Design the lower rear edge of a robot mower's floating hood, which is also the handle for carrying it. From the lawn under the drive axle (x forward, y left, z up), the hood's edge runs through (-213, 0, 114), (-207, ±112, 119), (-172, ±191, 144) and (-50, ±210, 135), and its 3 mm wall reaches 6 mm lower. Hood bosses with 3.35 mm holes end at (-180, ±82, 188) and (-141, ±186, 180). The wheels need a round arch of 123.5 mm radius about x 0, z 94.5. Two chassis frames, 18 mm wide, have their rear faces at x -165, y ±82 and their lower edges at z 135.5. Pushed from behind, the hood must stop on them after 7 mm, with up to 1 J; lifted, it must pick up the chassis after 8 mm and carry 100 N. It is fitted last, from below, and needs 45 mm of ground clearance. Wet grass, sun and kerbs; 20,000 a year.

Knocks decide the material: PP bends where a stiffer plastic cracks, and moulding gives the towers and grip in one shot. It must be a UV-stabilised grade, since plain PP turns brittle in the sun. The wall is 3.3 to 4 mm thick, most in the tucked foot, and stands 4 mm proud of the hood, so it meets obstacles first. The foot tucks inward and ends in a 6 mm return that stiffens the edge, 53 to 58 mm above the lawn.

Four hollow towers rise to the hood's bosses and take the screws from below. The inner two stand 7 mm behind the chassis frames, so they are also the stops. A rib ties each tower to the outer wall.

The grip is a pocket open from below, 116 mm wide, 22 mm across and 18 mm deep. From the inner towers two ribs run forward under the frames, with their tops at z 127.5, so they touch after 8 mm. Each carries 50 N on a section about 68 mm tall and 2 mm thick, with a lever of only some 8 mm.

The part in FreeCAD (millimetres):

```python
"""Rear skirt."""

import math

import FreeCAD as App
import Part
from FreeCAD import Vector


def both(places):
    """The places on the left side, and their mirror images."""
    return [(x, side * y, z) for x, y, z in places for side in SIDES]


DRAFT = math.tan(math.radians(1))
SIDES = (-1, 1)
UP = Vector(0, 0, 1)
BIG_CLEAR = 4.6
SKIN = 3
HEM = 6  # the hood reaches down into the skirts
ARCH_R, ARCH_Z = 123.5, 94.5
HOOD_LINES = [  # skirt top
    (-213, 0, 114), (-212, 56, 115), (-207, 112, 119), (-193, 160, 129), (-172, 191, 144),
    (-153, 202, 149), (-117, 208, 148), (-50, 210, 135), (0, 211, 128), (40, 211, 124),
    (70, 211, 121), (123, 209, 116), (175, 202, 108), (197, 198, 105), (234, 192, 99),
    (286, 180, 94), (330, 162, 91), (360, 126, 90), (374, 64, 90), (378, 0, 90),
]
SKIRT_PROUD = 4
REAR_SKIRT = [  # height and stand-off of the step, stand-off and height of the foot
    (94, 3, -16, 58), (94, 3, -16, 58), (91, 2.5, -14, 58), (87, 2, -10, 57),
    (83, 1.5, -6, 57), (61, 1, -3, 56), (58, 1, -2, 53), (57, 1, -2, 52),
]
SKIRT_RETURN, TOWER_PAD, TOWER_TIP = 6, 12, 7
REAR_TOWERS = [(-180, 82, 188), (-141, 186, 180)]  # x, y, height of the joint
LIFT = 8
# x from, x to, half the width
GRIP, GRIP_DEEP, GRIP_FLOOR = (-186, -164, 58), 18, (-192.5, -151, 94)  # the carrying grip belongs to the hood, so that lifting there trips the lift sensors in the chassis
CATCH_X = -153  # after 8 of lift the rear skirt's ribs, which reach so far, carry the chassis
FRAME_LOW = 135.5


def rib(a, b, root, tip, t, lean):
    """A drafted rib from a to b in plan, t thick at its tip."""
    a, b = Vector(*a), Vector(*b)
    along = (b - a).normalize()
    across = UP.cross(along)
    spread = lean * abs(root - tip)

    def end(at, way):
        foot, top = at + along * (way * spread) + UP * root, at + UP * tip
        wide, thin = across * (t / 2 + spread), across * (t / 2)
        return Part.makePolygon([foot - wide, foot + wide, top + thin, top - thin, foot - wide])

    return Part.makeLoft([end(a, -1), end(b, 1)], True, True)


def outline(x0, x1, half, radius, z):
    """A rectangle at height z, with round corners."""
    x0, x1, y = x0 + radius, x1 - radius, half - radius
    arcs = []
    for cx, cy, start in ((x1, y, 0), (x0, y, 90), (x0, -y, 180), (x1, -y, 270)):
        angles = [math.radians(start + turn) for turn in (0, 45, 90)]
        arcs.append([Vector(cx + radius * math.cos(a), cy + radius * math.sin(a), z) for a in angles])
    edges = []
    for arc, after in zip(arcs, [*arcs[1:], arcs[0]]):
        edges += [Part.Arc(*arc).toShape(), Part.LineSegment(arc[2], after[0]).toShape()]
    return Part.Wire(edges)


def stepped(oblong, radius, *levels):
    """A body on a rounded outline, through (stand-off, z) levels."""
    x0, x1, half = oblong
    return Part.makeLoft([outline(x0 - by, x1 + by, half + by, radius + by, z) for by, z in levels], True, True)


STATIONS = [0.0]
for a, b in zip(HOOD_LINES, HOOD_LINES[1:]):
    STATIONS.append(STATIONS[-1] + math.dist(a[:2], b[:2]))


def through(knots, values, t, calm=True, ends=(None, None)):
    """The value at t of a cubic through the values; a calm one never overshoots them."""
    spans = [v - u for u, v in zip(knots, knots[1:])]
    rates = [(b - a) / h for a, b, h in zip(values, values[1:], spans)]
    inner = [(2 * p * q / (p + q) if p * q > 0 else 0) if calm else (p * k + q * h) / (h + k)
             for p, q, h, k in zip(rates, rates[1:], spans, spans[1:])]
    slopes = [rates[0] if ends[0] is None else ends[0], *inner, rates[-1] if ends[1] is None else ends[1]]
    i = max([0, *(k for k in range(len(spans)) if knots[k] <= t)])
    s, h = (t - knots[i]) / spans[i], spans[i]
    return ((1 + 2 * s) * (1 - s) ** 2 * values[i] + s * (1 - s) ** 2 * h * slopes[i]
            + s * s * (3 - 2 * s) * values[i + 1] + s * s * (s - 1) * h * slopes[i + 1])


def samples(count):
    knots, out = STATIONS[:count], []
    for u, v in zip(knots, knots[1:]):
        n = max(2, round((v - u) / 18))
        out += [u + (v - u) * k / n for k in range(n)]
    return out + [knots[-1]]


def faired(rows):
    """Points along the smooth line through a table of stations."""
    knots, level = STATIONS[:len(rows)], tuple(0 if p[1] == 0 else None for p in (rows[0], rows[-1]))
    xs, ys, zs = zip(*rows)
    return [Vector(through(knots, xs, t, False, level), through(knots, ys, t, False), through(knots, zs, t, True, level))
            for t in samples(len(rows))]


def heading(line, i):
    if abs(line[i].y) < 1e-6:
        return Vector(0, 1 if i == 0 else -1, 0)
    return (line[min(i + 1, len(line) - 1)] - line[max(i - 1, 0)]).normalize()


def moved(line, out=0.0, up=0.0):
    """The line, moved outward in plan and upward."""
    return [p + UP.cross(heading(line, i)).normalize() * out + UP * up for i, p in enumerate(line)]


def between(a, b, share=0.5):
    return [p + (q - p) * share for p, q in zip(a, b)]


def blend(before, crease, after, reach):
    """Two lines that take off a crease."""
    return [[p + (q - p) * min(reach / (q - p).Length, 0.35) for p, q in zip(crease, other)] for other in (before, after)]


def spline(line, knots):
    """The cubic spline through the points at these knots. It starts square to the middle plane and ends along its last chord."""
    gaps = [0, *(v - u for u, v in zip(knots, knots[1:])), 0]
    rows = [(line[0] + Vector(0, (line[1].y - line[0].y) / 3, 0), 0)]
    for point, e, f, g, h in zip(line[1:-1], gaps, gaps[1:], gaps[2:], gaps[3:]):
        before = g * g / ((f + g) * (e + f + g))
        after = f * f / ((f + g) * (f + g + h))
        p, k = rows[-1]
        pivot = 1 - before - after - before * k
        rows.append(((point - p * before) * (1 / pivot), after / pivot))
    poles = [line[-1] + (line[-2] - line[-1]) * (1 / 3), line[-1]]
    for p, k in reversed(rows):
        poles = [p - poles[0] * k, *poles]
    curve = Part.BSplineCurve()
    curve.buildFromPolesMultsKnots([line[0], *poles], [4, *[1] * (len(knots) - 2), 4], knots, False, 3)
    return curve.toShape()


def shell_of(section, knots):
    """The solid whose cross-section runs round these lines, each joined straight to the next."""
    x = section[0][-1].x  # an open end is cut square
    section = [[*line[:-1], Vector(x, line[-1].y, line[-1].z)] for line in section]
    curves = [spline(line, knots) for line in section]
    faces = [Part.makeRuledSurface(a, b) for a, b in zip(curves, [*curves[1:], curves[0]])]
    rim = [line[-1] for line in section]
    faces.append(Part.Face(Part.makePolygon([*rim, rim[0]])))
    faces += [f.mirror(Vector(0, 0, 0), Vector(0, 1, 0)) for f in faces]
    sewn = Part.makeCompound(faces)
    sewn.sewShape()
    return Part.makeSolid(sewn.Shells[0])


def on_level(line, z):
    return [Vector(p.x, p.y, z) for p in line]


def skirt_lines():
    """Outer and inner lines of a skirt, from the return under its foot to its top."""
    knots, hood = samples(len(REAR_SKIRT)), faired(HOOD_LINES)
    base, normal = hood[:len(knots)], [q - p for p, q in zip(hood, moved(hood, 1))]
    step_z, step_out, foot_out, foot_z = ([through(STATIONS[:len(REAR_SKIRT)], column, t) for t in knots] for column in zip(*REAR_SKIRT))

    def line(outs, heights):
        return [Vector(p.x, p.y, z) + n * out for p, n, out, z in zip(base, normal, outs, heights)]

    def even(out, up):
        return line([out] * len(base), [p.z + up for p in base])

    def more(values, by):
        return [v + by for v in values]

    outer = [
        line(more(foot_out, -SKIRT_RETURN), foot_z),
        line(foot_out, foot_z),
        line(more(step_out, -2), more(step_z, -1.5)),
        line(step_out, step_z),
        even(SKIRT_PROUD, -3),
        even(2, 0),
    ]
    inner = [
        line(more(foot_out, -SKIRT_RETURN), more(foot_z, SKIN)),
        line(more(foot_out, -SKIN), more(foot_z, SKIN)),
        line(more(step_out, -2 - SKIN), more(step_z, 0.5)),
        line(more(step_out, -3.2), more(step_z, 2.5)),
        even(0.45, -HEM - 1),
        even(0.6, 0),
    ]
    return outer, inner, knots


def outside_skirt(outer, inner, knots):
    """All that lies outward of the middle of a skirt's wall, and under its return."""
    middle = [between(a, b) for a, b in zip(outer[1:4], inner[1:4])]
    bead, edge = moved(outer[4], -1.7, -0.2), moved(outer[0], -0.2, 1.5)
    return shell_of([on_level(moved(edge, -3), 10), edge, *middle, bead, moved(outer[4], 12, -0.2), on_level(moved(outer[4], 28), 10)], knots)


def nearest(line, x, y):
    """The point of a line, or of its mirror image, that lies nearest in plan."""
    points = [a + (b - a) * (k / 20) for a, b in zip(line, line[1:]) for k in range(20)]
    p = min(points, key=lambda p: math.dist((x, abs(y)), (p.x, p.y)))
    return Vector(p.x, math.copysign(p.y, y), p.z)


def tower_pad(foot, x, y, *levels):
    """The floor between a screw tower and the skirt's return, through (stand-off, z) levels."""
    reach = nearest(foot, x, y) - Vector(x, y, 0)
    pad = stepped((-TOWER_PAD, math.hypot(reach.x, reach.y) - 3, TOWER_PAD), 2, *levels)
    pad.Placement = App.Placement(Vector(x, y, 0), App.Rotation(UP, math.degrees(math.atan2(reach.y, reach.x))))
    return pad


def tower_rib(wall, outside, x, y, low):
    """It ties a tower to the wall under the hood's hem."""
    end = nearest(wall, x, y)
    return rib((x, y, 0), (end.x, end.y, 0), low + 1, end.z - HEM + 1, 1.6, 0.009).cut(outside)


def grip(by, low):
    """The room for the fingers, grown by so much."""
    return stepped(GRIP, 6, (by + 0.35, low - 1 + by * 0.8), (by, low + GRIP_DEEP + by))


outer, inner, knots = skirt_lines()
outside = outside_skirt(outer, inner, knots)
# x, y, top and foot of each screw tower
towers = [(x, y, z, round(nearest(outer[1], x, y).z) + 0.6) for x, y, z in both(REAR_TOWERS)]
band = shell_of([outer[0], *blend(*outer[:3], 1.5), *outer[2:4], moved(outer[4], -0.04, -2.2), *outer[4:], *reversed(inner)], knots)

# Screw towers, each on a floor that joins the return and with a rib to the wall
low = towers[0][3]
added = [stepped(GRIP_FLOOR, 2, (0, low), (-0.1, low + 2))]
for x, y, z, foot in towers:
    if abs(y) > GRIP_FLOOR[2]:
        added.append(tower_pad(outer[1], x, y, (0, foot), (-0.1, foot + 2)))
    length = z - foot - 1
    added.append(Part.makeCone(TOWER_TIP + DRAFT * length, TOWER_TIP, length, Vector(x, y, foot + 1)))
    added.append(tower_rib(outer[4], outside, x, y, foot))

# the grip, and the ribs that catch under the tub's rear frames
added.append(grip(2.5, low))
for x, y, _, _ in towers[:2]:
    added.append(rib((x, y, 0), (CATCH_X, y, 0), low + 1, FRAME_LOW - LIFT, 2, 0.009))
band = band.fuse(added).removeSplitter()

removed = [grip(0, low), Part.makeCylinder(ARCH_R, 640, Vector(0, -320, ARCH_Z), Vector(0, 1, 0))]
for x, y, z, _ in towers:
    removed.append(Part.makeCone(4.7 + DRAFT * (z - 33), 4.7, z - 33, Vector(x, y, 30)))
    removed.append(Part.makeCylinder(BIG_CLEAR / 2, 5, Vector(x, y, z - 4)))

result = band.cut(removed).removeSplitter()
Part.show(result)
```
